- Hollow insulator that carries the live interrupter of a 145 kV outdoor breaker pole above its earthed base. It also encloses the gas round the drive rod.
- Withstand 275 kV AC and 650 kV impulse. At least 1300 mm of air between the end flanges and 3625 mm of creepage.
- Each end stands in a metal flange's socket, 246 mm bore and 95 mm deep, with grooves in its wall. The end face is flush with the flange's.
- An O-ring seals on each end face, from a groove in the neighbour, 178 to 193 mm across.
- A 42 mm insulating rod runs through the middle and sways 10 mm to either side.
- Length at most 2390 mm, from the breaker's height limit.
- Line pull: 1250 N sideways, 2050 mm above the upper end face.
- SF6 at 0.5 MPa gauge; a disc bursts at 1.1 MPa.
- Rain and dirt, -30 to +40 °C. 900 a year.

Creepage sets the length. Each 300 mm shed adds about 91 mm to the path. With only 1300 mm between flanges, 22 sheds fit and give 1300 + 22 x 91 = 3300 mm, which is too little. I make the column 1855 mm long, leaving 1665 mm between flanges, with 28 sheds and about 4200 mm.

Porcelain insulates, stands weather and is stiff. It is turned before firing, then glazed, and its end faces are ground for the O-rings. The sheds slope down to their tips, so that rain drips off.

The shaft is 200 mm outside and 155 mm inside. The line pull bends it most where the thicker foot ends, 3785 mm below the pull: 1250 x 3785 / 502,000 mm³ = 9.4 MPa. Gas at bursting pressure makes 4.4 MPa round the bore. The rod keeps 46 mm from the wall.

The heads are 226 mm across. That leaves 10 mm all round for cement in the socket, and 16 mm of face outside the O-ring's groove.

Cement doesn't hold safely on smooth glaze. At bursting pressure the gas pulls the flanges off the column with 1.1 x π/4 x 193² = 32 kN, and the line pull adds its bending. So before firing, both heads are gravelled round the outside, over the 95 mm in the socket, with porcelain grit of 1 to 2 mm bonded by the glaze. The end faces stay free of it. The cement, still at least 8 mm thick, grips the grit on one side and the socket's grooves on the other.

CAD program (CadQuery, mm):

```python
"""Support column."""

from math import cos, radians, sin
import cadquery as cq

COLUMN_L, COLUMN_CORE, COLUMN_HEAD = 1855, 200, 226
COLUMN_BORE = 155
COLUMN_SHEDS = dict(count=28, d=300, first=136, pitch=58.5, droop=12)
SHED_ROOT, SHED_TIP, SHED_BLEND = 13, 9, 4
COLUMN_FLANGE_H = 95  # both heads are gravelled outside over this height; the grit isn't drawn


def polar(radius, angle, centre=(0, 0)):
    return centre[0] + radius * cos(radians(angle)), centre[1] + radius * sin(radians(angle))


length = COLUMN_L
core = COLUMN_CORE
bore = COLUMN_BORE
head = COLUMN_HEAD
head_l = COLUMN_FLANGE_H
sheds = COLUMN_SHEDS

side = [(head / 2, 0), (head / 2, head_l + 5), (core / 2, head_l + 25)]
wall, tip, nose = core / 2, sheds["d"] / 2, SHED_TIP / 2
for k in range(sheds["count"]):
    z = sheds["first"] + k * sheds["pitch"]
    root = z + sheds["droop"]
    side += [(wall, root - SHED_BLEND), (wall + SHED_BLEND, root), *[polar(nose, angle, (tip - nose, z + nose)) for angle in (-80, 0, 65)],
             (wall + SHED_BLEND, root + SHED_ROOT), (wall, root + SHED_ROOT + SHED_BLEND)]
side += [(core / 2, length - head_l - 10), (head / 2, length - head_l), (head / 2, length)]

result = (
    cq.Workplane("XZ")
    .polyline([(bore / 2, 0), *side, (bore / 2, length)])
    .close()
    .revolve(360, (0, 0, 0), (0, 1, 0))
)
```
